- Job: hold a 7 kg gearmotor over a wheel axle at the right distance for their chain, and close one end of the chain's cover.
- Datum: the axle line.
- A bearing tube, 70 mm in diameter, passes through at the datum.
- A mounting plate's flat underside lies 202 mm above.
- The gearmotor's face has a 25 mm shaft, nominally 128 mm above the datum, and four M8 threads on a 68 mm square round it. It must move 3 mm down to fit the chain and 9 mm up as the chain wears.
- The cover is a trough with an inside radius of 88.2 mm about the axle and upright walls above.
- The chain runs 37 mm from the motor's face, on the side away from the motor, and pulls with up to 4.1 kN.
- Grease inside, mud outside; 400 a year.

All the features lie in one plane, so this is a flat laser-cut part in S235. Only the thickness needs working out.

The chain pulls 34 mm beside the plate's middle, so it bends the plate by 4.1 × 34.4 = 141 N m. With 6 mm of steel, the section through the lower motor slots is 158 mm wide and has 948 mm³. The stress is about 150 MPa at the peak torque, against a yield of 235 MPa.

The outline follows the cover: a radius of 88 mm round the axle, then 176 mm wide up to a straight edge at 202 mm for the weld. The gap to the trough is 0.2 mm. The bearing tube's hole is 70.4 mm.

Four 9 mm slots and one of 31 mm for the shaft all allow 12 mm of travel. The narrowest web between them, from the shaft's slot to a lower bolt slot, is 20.5 mm wide. Laser cutting makes slots as cheaply as holes, so a separate tensioner isn't needed.

CAD program (build123d, mm):

```python
"""Motor plate. It carries the gearmotor in slots, to tighten the chain, and is one wall of the chain case; x points up."""

import math
from build123d import *

WHEEL_R = 325
SIDES = (-1, 1)
RAIL = 30
RAIL_Z = 560
RAIL_UNDER = RAIL_Z - RAIL / 2
DRIVE_LUG_T = 12
AXLE_TUBE_D = 70
TOP_PLATE_T = 6
TOP_PLATE_Z = RAIL_UNDER - DRIVE_LUG_T - TOP_PLATE_T - WHEEL_R
MOTOR_PLATE_T = 6
MOTOR_PLATE_R = 88
MOTOR_BOLTS, SLACKEN, TIGHTEN = 68, 3, 9
CHAIN_PITCH = 12.7
CHAIN_LINKS = 48
WHEEL_TEETH = 38
MOTOR_TEETH = 15
OUTPUT_D = 25
CLEAR = {3: 3.4, 4: 4.5, 5: 5.5, 6: 6.6, 8: 9, 10: 11}
CUT = Mode.SUBTRACT


def pitch_r(teeth):
    return CHAIN_PITCH / 2 / math.sin(math.pi / teeth)


def chain_centres():
    """The distance between the sprockets at which the chain closes, and the slope of its runs."""
    centres = 10 * CHAIN_PITCH
    for _ in range(20):
        slope = math.asin((pitch_r(WHEEL_TEETH) - pitch_r(MOTOR_TEETH)) / centres)
        wrapped = WHEEL_TEETH * (0.5 + slope / math.pi) + MOTOR_TEETH * (0.5 - slope / math.pi)
        centres = (CHAIN_LINKS - wrapped) * CHAIN_PITCH / 2 / math.cos(slope)
    return centres, slope


CENTRES, CHAIN_SLOPE = chain_centres()


def holes(d, places):
    """Round holes in the sketch that is being drawn."""
    with Locations(*places):
        Circle(d / 2, mode=CUT)


def grid(a, b):
    return [(i * a / 2, j * b / 2) for j in SIDES for i in SIDES]


with BuildPart() as plate:
    with BuildSketch():
        Circle(MOTOR_PLATE_R)
        Rectangle(TOP_PLATE_Z, 2 * MOTOR_PLATE_R, align=(Align.MIN, Align.CENTER))
        holes(AXLE_TUBE_D + 0.4, [(0, 0)])
        with Locations((CENTRES + (TIGHTEN - SLACKEN) / 2, 0)):
            SlotCenterToCenter(TIGHTEN + SLACKEN, OUTPUT_D + 6, mode=CUT)
            with Locations(*grid(MOTOR_BOLTS, MOTOR_BOLTS)):
                SlotCenterToCenter(TIGHTEN + SLACKEN, CLEAR[8], mode=CUT)
    extrude(amount=MOTOR_PLATE_T)

result = plate.part
```
